Between a robot's wheel, its hub and its reducer sits one part that joins all three and seals the hub. Measure from the hub's outer end face. The hub is 124 mm outside and 102 inside, with a step 104.4 mm wide and 2 mm deep at its mouth for a 102 x 1.5 mm O-ring, and six M4 threads on a 113 mm circle from 15 degrees. The reducer's 60 mm flange ends 1 mm inside that face and has six M5 threads on a 50 mm circle from 30 degrees. The wheel seats 10 mm outside the face, on a 38 mm pilot, with six M8 bolts on a 92 mm circle from 0 degrees. Its 7.7 mm valve stem passes at radius 58, at 90 degrees. The brake puts up to 96 N m through it. Wheels come off in mud, and the hub must then stay closed. 800 a year.

The wheel bolts are undone again and again, in dirt, so their threads decide the material: 7075-T6, the strongest of the common aluminium plate alloys. It is anodised, as paint would settle under the bolts.

The threads must not open the hub. Outside the reducer's recess the cap is 14 mm thick, a 10 mm flange plus a 4 mm spigot. The M8 holes are 12.5 mm deep with 10.4 mm of thread, and 1.5 mm stays closed below them. Their bottoms are milled flat: the 118-degree point of an ordinary drill would run 2.0 mm deeper and break through. The M5 holes do go through, so the cap is bedded on the reducer's flange with sealant. Round the spigot the hub's O-ring, squeezed from 1.5 to 1.25 mm, closes the joint inside the M4 holes.

Torque comes in through the M5 screws: 96 N m / 0.025 m / 6 is 640 N each, which takes 4.3 kN of clamping at a friction of 0.15, well within a class 10.9 M5. Counterbores sink all screw heads below the wheel's seat.

The 101.9 mm spigot centres the cap in the hub, and a 37.9 mm pilot centres the wheel. It is turned, then all holes are cut in one set-up so that the three patterns agree. A 10.5 mm notch clears the valve.

The part in CadQuery (millimetres):

```python
"""Hub cap."""

import cadquery as cq

PITCH = {3: 0.5, 4: 0.7, 5: 0.8, 6: 1, 8: 1.25}
CLEAR = {3: 3.4, 4: 4.5, 5: 5.5, 6: 6.6, 8: 9}
TAP_DRILL = {3: 2.5, 4: 3.3, 5: 4.2, 6: 5, 8: 6.8}
WALL_AT = 65
WALL_T = 7
REDUCER_AT = WALL_AT + WALL_T
HUB_END = 114
HUB_FACE = 124
FIT = 0.05  # play of a pilot, taken off the shaft
REDUCER_L = 41
OUTPUT_D = 60
CAP_SCREWS = dict(radius=113 / 2, startAngle=15, angle=360, count=6)
OUTPUT_SCREWS = dict(radius=50 / 2, startAngle=30, angle=360, count=6)
CAP_COUNTERBORE = {4: (8, 6), 5: (9.5, 5.5)}
HUB_D = 124
CAP_SPIGOT = 102
WHEEL_PILOT, CAP_T, CAP_REACH = 38, HUB_FACE - HUB_END, 4
CAP_RECESS = REDUCER_AT + REDUCER_L - HUB_END
RIM_D = 176
WHEEL_BOLTS = dict(radius=92 / 2, startAngle=0, angle=360, count=6)
WHEEL_THREAD = 10.4  # blind, so that the hub stays sealed with the wheel off
VALVE_ANGLE = 90
VALVE_SLOT = 10.5
VALVE_NOTCH_R = 59


def drill_depth(d, thread):
    return thread + 1.5 * PITCH[d] + 0.2


recess_r = (OUTPUT_D + 1) / 2
spigot_r = CAP_SPIGOT / 2 - FIT
hub_r = HUB_D / 2
pilot_r = WHEEL_PILOT / 2 - FIT

# The turned profile as (radius, z), with its chamfers put in
cap = (
    cq.Workplane("XZ")
    .polyline([
        (0, CAP_RECESS),
        (recess_r, CAP_RECESS),
        (recess_r, -CAP_REACH + 0.3),
        (recess_r + 0.3, -CAP_REACH),
        (spigot_r - 0.5, -CAP_REACH),
        (spigot_r, -CAP_REACH + 0.5),
        (spigot_r, 0),
        (hub_r - 0.3, 0),
        (hub_r, 0.3),
        (hub_r, CAP_T - 0.5),
        (hub_r - 0.5, CAP_T),
        (pilot_r, CAP_T),
        (pilot_r, CAP_T + 8 - 1),
        (pilot_r - 1, CAP_T + 8),
        (0, CAP_T + 8),
    ])
    .close()
    .revolve(360, (0, 0), (0, 1))
)

# Tapped holes of the wheel and counterbored screws, from the outer face
cap = (
    cap.copyWorkplane(cq.Workplane("XY", origin=(0, 0, CAP_T)))
    .polarArray(**WHEEL_BOLTS)
    .cboreHole(TAP_DRILL[8], 8, WHEEL_THREAD, drill_depth(8, WHEEL_THREAD))
    .polarArray(**CAP_SCREWS)
    .cboreHole(CLEAR[4], *CAP_COUNTERBORE[4], 2 * CAP_T)
    .polarArray(**OUTPUT_SCREWS)
    .cboreHole(CLEAR[5], *CAP_COUNTERBORE[5], 2 * CAP_T)
)

# The way of the tyre's valve, open outward from the notch radius
valve_slot = (
    cq.Workplane("XY")
    .polarArray(RIM_D / 2, VALVE_ANGLE, 360, 1)
    .slot2D(RIM_D - 2 * VALVE_NOTCH_R + VALVE_SLOT, VALVE_SLOT)
    .extrude(CAP_T)
)

result = cap.cut(valve_slot)
```
